Owners take the brush roller out of this floor robot to cut off hair, and its idle-end bearing comes along. The part wanted here holds that bearing and sits in a recess of the robot without turning.

Distances run inward from the recess's end wall, along the roller's axis.
- Recess: 13.5 mm wide at its mouth, 13.3 mm wide at its roof, 13.2 mm high, centred on the axis. It is split: the upper part is in the roller's housing, the lower in a guard that the owner removes.
- Ball bearing 4 × 9 × 4 mm, from 1.7 to 5.7 mm. Its inner ring is 5.6 mm across and turns at 1,000 rpm.
- The rotating roller's flange begins at 8.2 mm.
- Load: 13 N in any direction across the axis.
- Hair and damp dust. 40,000 a year.

The recess is square, so a square block needs no key to stop it turning, and it drops in whichever side is up. It is 13 mm wide, which leaves 0.1 mm above and below and a little more at the sides, enough to lift out by hand.

The bearing is pressed into an 8.92 mm bore, 4.5 mm deep, with a lead-in at its mouth. That leaves 2 mm of wall at the flats. The block's corners have a 3 mm radius, which cuts the thickest places from 4.7 to 3.5 mm and so limits sinking round the bore.

The outer end is closed, which keeps hair away from that side of the bearing. A relief 6.5 mm across and 0.4 mm deep in the floor lets the inner ring spin free.

The block is 6 mm long and ends 2 mm short of the roller's flange. Acetal suits it because it slides in and out of the recess dry and hardly swells. It is moulded in one piece and drawn along the axis.

The model, in OpenSCAD:

```openscad
// End cap. The roller's axis is z, which rises inward; the recess's end wall is at z = -97.2.

$fn = 96;

TIGHT = 0.08;
ROLLER_X = [-87.5, 72.5];
END_CAP = 13;
IDLER_RACE_X = ROLLER_X[0] - 8;
eps = 0.01;

// A rounded square, width wide at z1, drawn down to z0 and leaning in by the draft.
module pad(width, r, z0, z1, draft) {
    c = width / 2 - r;
    hull()
        for (x = [-c, c], y = [-c, c])
            translate([x, y, z0])
                cylinder(h = z1 - z0, r1 = r - (z1 - z0) * tan(draft), r2 = r);
}

// A straight bore from its mouth at z1 down to z0, with a lead-in.
module seat(d, z0, z1, lead = 0.3) {
    r = d / 2;
    rotate_extrude()
        polygon([
            [0, z0], [r, z0], [r, z1 - lead], [r + lead, z1],
            [r + lead, z1 + eps], [0, z1 + eps]
        ]);
}

difference() {
    pad(END_CAP, 3, IDLER_RACE_X - 1.5, IDLER_RACE_X + 4.5, 0.55);
    seat(9 - TIGHT, IDLER_RACE_X, IDLER_RACE_X + 4.5);
    translate([0, 0, IDLER_RACE_X - 0.4])
        cylinder(h = 0.4 + eps, d = 6.5);
}
```
